Inside the robot's forearm, a 5.5 mm cable bundle runs along the axis of the roll drive. The drive's hollow shaft turns round it at 3,200 rpm, and the bundle must never touch it.

The guard is fixed to the slow forearm neck. Take the neck's inner end face and the roll axis as datum. From 0.5 to 58.5 mm behind that face, shaft and pulley leave a 14 mm hole. In front of the face, the neck's bore is 53.5 mm wide. Eight screw heads, 5.5 mm across, stand 1 mm proud of the face on a 44 mm circle, the first at 0°. Two M3 threads are ready on a 43 mm circle at 112.5° and 292.5°.

The forearm rolls 175° each way, so the bundle twists, and it bends to one side as it leaves the neck. Yearly need: 200.

Only 14 mm is open, and the bundle needs freedom to twist, so every tenth of wall counts. I turn the sleeve from acetal, which slides well against cable.

The bore is 11 mm, so the 5.5 mm bundle fills a quarter of its area. A 1.1 mm wall makes the outside 13.2 mm and leaves 0.4 mm a side to the spinning shaft. That gap is small, and the thin tube is held at one end only, so it must run true. The flange is loose in the neck, and M3 screws in 3.4 mm holes let the sleeve sit 0.2 mm off centre, which halves the gap. So at assembly the sleeve is shifted until a 0.3 mm wire passes freely all round between the tube's far end and the pulley, which puts that end within 0.1 mm of centre, and the wire is tried again once the screws are tight.

It is 60.5 mm long behind the face and ends 2 mm past the pulley. The mouth opens to 15.4 mm where the bundle turns aside.

The flange is 3 mm thick and 53 mm wide, to fit the neck. Eight 6 mm holes clear the screw heads, and two 3.4 mm holes take the fixing screws.

The part in build123d (millimetres):

```python
"""Roll sleeve."""

import math
from collections import namedtuple
from build123d import *

def polar(radius, angle, centre=(0, 0)):
    return centre[0] + radius * math.cos(math.radians(angle)), centre[1] + radius * math.sin(math.radians(angle))


def ring(diameter, count, first=0):
    return [polar(diameter / 2, first + 360 * k / count) for k in range(count)]


CLEAR = {2.5: 2.7, 3: 3.4, 4: 4.5, 5: 5.5, 6: 6.6}
COUNTERBORE = {3: 6, 4: 7.5, 5: 9.5, 6: 11}
Reducer = namedtuple("Reducer", "size d thick circle count screw out_d out_long out_circle out_count pilot pilot_long shaft bore stub")
SIZE_14 = Reducer(14, 70, 20.5, 64, 8, 3, 54, 12.5, 44, 8, 36, 7.5, 20, 14, 12)
ROLL_SLEEVE = (20, 11, 1.1)
SLEEVE_FLANGE = 3
HERE = Location()
FLIP = Rot(180, 0, 0)


def output_depth(r):
    return r.thick + r.out_long


def output_holes(r):
    return ring(r.out_circle, r.out_count)


def sleeve_holes(r):
    return ring(r.pilot + 7, 2, 90 + 180 / r.out_count)


def turned(*profile):
    """A profile of (radius, z) revolved about z."""
    with BuildPart() as piece:
        with BuildSketch(Plane.XZ):
            Polygon(*profile, align=None)
        revolve(axis=Axis.Z)
    return piece.part


def spots(points, z, way=1, at=HERE):
    """Places on a face at height z that looks up (1) or down (-1)."""
    return [at * Pos(p[0], p[1], z) * (HERE if way > 0 else FLIP) for p in points]


def sink(places, *profile):
    tool = turned((0, profile[0][1]), *profile)
    with Locations(*places):
        add(tool, mode=Mode.SUBTRACT)


def drilled(places, d, depth):
    sink(places, (d / 2, 0), (d / 2, -depth), (0, -depth))


def sleeve(r, beyond, bore, wall):
    """Keeps the harness off the fast hollow shaft. The harness runs loose through it and out of its flared mouth."""
    outside, end, tip = bore / 2 + wall, -output_depth(r) - r.pilot_long - beyond, (r.out_circle + COUNTERBORE[r.screw] + 3) / 2
    with BuildPart() as piece:
        add(turned((bore / 2 + 0.4, end), (outside - 0.3, end), (outside, end + 0.3), (outside, 0), (tip, 0), (tip, SLEEVE_FLANGE),
                   (bore / 2 + 2.2, SLEEVE_FLANGE), (bore / 2 + 0.7, SLEEVE_FLANGE - 1), (bore / 2, 0), (bore / 2, end + 1)))
        drilled(spots(output_holes(r), SLEEVE_FLANGE), COUNTERBORE[r.screw], SLEEVE_FLANGE)
        drilled(spots(sleeve_holes(r), SLEEVE_FLANGE), CLEAR[3], SLEEVE_FLANGE)
    return piece.part


result = sleeve(SIZE_14, *ROLL_SLEEVE)
```
